- Fixed half of an overload clutch on a toy's wheel axle. It must let go at 50 to 60 mN m in both directions, thousands of times.
- Positions along the axle, from the toy's middle.
- Axle: knurled seat 2.4 mm across, ending at a shoulder at 16; beyond that 3 mm.
- Other half: a PA6 gear with its face at 16, free on the axle. A spring presses it inward with 9 N, and 10 as it moves out. Its face can be shaped to suit.
- A bearing rib ends at 13.6 and must not be touched.
- A 6.3 mm shaft turns on a parallel axis 9 mm away.
- Friction between the halves about 0.3; the spring's end adds about 7 mN m.
- Greased. 400,000 a year.

Ramps settle this piece. At a mean radius of 3.7 mm, a 35-degree ramp with friction of 0.3 under 10 N holds 10 x 3.7 x (0.70 + 0.3) / (1 − 0.21) = 47 mN m. The spring's end adds 7, so the clutch should slip at about 54. That still has to be tested, since friction varies.

Six ramps, each 0.5 mm high and sloped on both flanks, work the same in both directions. They run along the radius from 3 to 4.4 mm, so they bear over their full length as they ride out of their notches.

The dog is injection moulded in acetal, which slides well on the PA6 gear. It is a disc 9.6 mm across and 2.1 mm thick. That leaves 0.3 mm to the bearing rib and about 1 mm to the neighbouring shaft. The 2.33 mm bore is pressed over the knurl until the disc meets the shoulder, which sets the spring's length.

The model, in CadQuery:

```python
"""Clutch dog."""

import math
import cadquery as cq

DOG_X = (13.9, 16)
DOG_D = 9.6
DOG_TEETH = 6
DOG_R = (3, 4.4)
DOG_HIGH = 0.5
DOG_RAMP = 35
AXLE_END_D = 2.4


def slope(angle):
    return math.tan(math.radians(angle))


def dog_tooth():
    """One of the clutch's teeth. Their ramps run along the radius, so that they bear over their whole length as they ride out of their notches when a wheel is forced."""
    middle = sum(DOG_R) / 2
    top, foot = 0.3, 0.3 + DOG_HIGH / slope(DOG_RAMP)

    def section(r):
        return [(y * r / middle, z) for y, z in ((-foot, 0), (foot, 0), (top, DOG_HIGH), (-top, DOG_HIGH))]

    ring = cq.Workplane("XY", origin=(0, 0, DOG_X[0])).circle(DOG_R[1]).circle(DOG_R[0]).extrude(4)
    return (
        cq.Workplane("YZ", origin=(2, 0, DOG_X[1]))
        .polyline(section(2)).close()
        .workplane(offset=3)
        .polyline(section(5)).close()
        .loft(ruled=True)
        .intersect(ring)
    )


# A disc, its bore with a lead-in at each end
dog = (
    cq.Workplane("XY", origin=(0, 0, DOG_X[0]))
    .circle(DOG_D / 2)
    .circle((AXLE_END_D - 0.07) / 2)
    .extrude(DOG_X[1] - DOG_X[0])
    .edges(cq.selectors.RadiusNthSelector(0))
    .chamfer(0.1)
)

tooth = dog_tooth()
for k in range(DOG_TEETH):
    dog = dog.union(tooth.rotate((0, 0, 0), (0, 0, 1), k * 360 / DOG_TEETH))

result = dog
```
